Each steering handle of a one-wheel carrier is a steel tube that must be held firmly in a flat case, and still come out for replacement. This part joins the two. Datum: the carrier's axle; X along the handle, Y across it in the case's plane; mm.
- Case: two plates 22 apart, with a tail 56 wide that ends at X 264, its corners cut by 15. A plastic rim, 3 thick, closes the edge of the hollow case up to X 175.8.
- Both plates take M4 screws at X 188, 230 and 246, Y ±21. Only the inner one, towards the wheel, takes 5 mm pins, at (182, -14) and (252, -14).
- Tube: 19 outside, 14 inside, on Y 0, midway between the plates, starting at X 186, with 5.5 cross holes along Y at X 196, 208 and 220.
- On one of the two handles a 4 mm cable leaves the tube's inner end.
- Load: 138 N m in the case's plane at X 264; twice that if one hand takes all.
- Outdoors. 40 a year.

The tube has to be gripped without play, or the long handle will rattle, so the block is a clamp. It is milled from 6061-T6, 88 × 56 × 22 mm, and fills the tail between the plates.

A 19.1 mm bore takes the tube for 78 mm and ends at a shoulder; a 14 mm bore carries on for the cable. A 4 mm slit runs the whole length from one face into the bore. Under the bore only 1.45 mm of metal is left, and this web is the hinge on which the block closes.

Three M5 screws pass through one jaw and the tube into threads in the other jaw, and draw the slit shut. They lie 44 mm or more inside the mouth, so the tube's cross holes are away from the place where it bends most.

The case screws have 4.5 mm holes, so one jaw can move as it closes. The tapped jaw has the two pin holes and fixes the handle's position.

The model, in build123d:

```python
"""Handle block."""

from collections import namedtuple
from build123d import *

CASE_W = 22
TAIL_HALF = 28
TAIL_END = 264
TAIL_CUT = 15
BLOCK_START = 176
BLOCK_SCREWS = [(x, side * 21) for x in (188, 230, 246) for side in (1, -1)]
HANDLE_BOLTS = (196, 208, 220)
BLOCK_SLIT, BLOCK_PIN, BLOCK_PINS = 4, (5, 24), [(182, -14), (252, -14)]  # the bolts draw the block shut on the tube; its tapped jaw is pinned to the case
HANDLE_D = 19
HANDLE_WALL = 2.5
HANDLE_START = 186
PITCH = {3: 0.5, 4: 0.7, 5: 0.8, 6: 1, 8: 1.25, 12: 1.75, 16: 2, 45: 1.5}
CLEAR = {3: 3.4, 4: 4.5, 5: 5.5, 6: 6.6, 8: 9, 12: 13}
CORE = {3: 2.5, 4: 3.3, 5: 4.2, 6: 5, 8: 6.8, 12: 10.2, 16: 14}
UP = (Align.CENTER, Align.CENTER, Align.MIN)
X, Y, Z = Vector(1, 0, 0), Vector(0, 1, 0), Vector(0, 0, 1)
Bore = namedtuple("Bore", "at along d depth tapped through sink reamed", defaults=(False, True, 0, False))  # a drilled hole


def area(points, mode=Mode.ADD):
    """Adds a polygon to the open sketch."""
    points = [Vector(p) for p in points]
    turn = sum(p.cross(q).Z for p, q in zip(points, points[1:] + points[:1]))
    return Polygon(*[(p.X, p.Y) for p in points[::1 if turn > 0 else -1]], align=None, mode=mode)


def round_off(sketch, points, radius):
    fillet([sketch.vertices().sort_by_distance(Vector(p))[0] for p in points], radius)


def drill(bores):
    """Cuts holes in the open part; under a blind thread the core hole runs on for three pitches."""
    for hole in bores:
        with Locations(Plane(hole.at, z_dir=hole.along)):
            Cylinder(hole.d / 2, hole.depth, align=UP, mode=Mode.SUBTRACT)
            if hole.tapped and not hole.through:
                Cylinder(CORE[hole.d] / 2, hole.depth + 3 * PITCH[hole.d], align=UP, mode=Mode.SUBTRACT)
            if hole.sink:
                Cone(hole.sink / 2, 0, hole.sink / 2, align=UP, mode=Mode.SUBTRACT)


PIN_HOLES = [Bore(Vector(p), Z, BLOCK_PIN[0], CASE_W) for p in BLOCK_PINS]
BLOCK_HOLES = [Bore(Vector(p), Z, CLEAR[4], CASE_W) for p in BLOCK_SCREWS]
BLOCK_BORES = ([Bore(Vector(TAIL_END, 0, CASE_W / 2), -X, HANDLE_D + 0.1, TAIL_END - HANDLE_START, through=False),
    Bore(Vector(BLOCK_START, 0, CASE_W / 2), X, HANDLE_D - 2 * HANDLE_WALL, HANDLE_START - BLOCK_START + 1)]
               + [Bore(Vector(x, TAIL_HALF, CASE_W / 2), -Y, CLEAR[5], TAIL_HALF) for x in HANDLE_BOLTS]
                   + [Bore(Vector(x, -TAIL_HALF, CASE_W / 2), Y, 5, TAIL_HALF, True) for x in HANDLE_BOLTS])


def block_outline():
    upper = [(BLOCK_START, TAIL_HALF), (TAIL_END - TAIL_CUT, TAIL_HALF), (TAIL_END, TAIL_HALF - TAIL_CUT)]
    with BuildSketch() as outline:
        area(upper + [(x, -y) for x, y in upper[::-1]])
        round_off(outline, [(x, side * y) for x, y in upper[1:] for side in (1, -1)], 6)
    return outline.sketch


with BuildPart() as block:
    extrude(block_outline(), amount=CASE_W)
    drill(BLOCK_HOLES + PIN_HOLES + BLOCK_BORES)
    with Locations(((BLOCK_START + TAIL_END) / 2, 0, CASE_W)):
        Box(TAIL_END - BLOCK_START, BLOCK_SLIT, CASE_W, mode=Mode.SUBTRACT)
    with Locations(Plane((HANDLE_START, 0, CASE_W / 2), z_dir=-X)):  # the drill's point
        Cone(BLOCK_BORES[0].d / 2, 0, 0.3 * BLOCK_BORES[0].d, align=UP, mode=Mode.SUBTRACT)

result = block.part
```
